- The lid of a switchgear cabinet, 660 wide and 420 deep; the thin walls below are welded to it.
- It carries a signal tower of 0.5 kg and 445 height, 175 to the left of the middle and 120 to the front.
- The tower's foot is 70 across, with three M4 screws on a circle of 54. Its cable, 5 thick, goes down through the centre in a rubber bush for a 14 hole.
- The screws must hold from above, since nobody reaches a nut once the cabinet is closed.
- Falling drops must not get in. The cabinet may be braked at 20 m/s².
- Yearly need: 100.

Nuts are ruled out, so the plate itself has to hold the threads. At 4 thick, S235 gives an M4 more than five turns; thin cabinet sheet would give two. The tower pulls little: 0.5 kg at 20 m/s², some 0.2 m up, makes about 2 N m.

That thickness also makes the lid stiff enough to stay flat, with no folded edges, so it is simply laser-cut and tapped. The only openings are the 14 hole for the bush and the three threads on their 54 circle. All of them lie under the tower's 70 foot, and the rest of the surface is closed to drops.

The model, in CadQuery:

```python
"""Cabinet roof."""

import cadquery as cq

STAND_L = 660
STAND_W = 420
CAB_L = STAND_L
CAB_W = STAND_W
CAB_R = 2
LID_T = 4
TOWER_AT, TOWER_PCD, TOWER_HOLE = (-175, -120), 54, 14

roof = (
    cq.Workplane("XY")
    .box(CAB_L, CAB_W, LID_T, centered=(True, True, False))
    .edges("|Z")
    .fillet(CAB_R)
    .faces(">Z")
    .workplane(origin=(*TOWER_AT, LID_T))
    .hole(TOWER_HOLE)
    .polarArray(TOWER_PCD / 2, 0, 360, 3)
    .hole(4)  # M4
)

result = roof
```
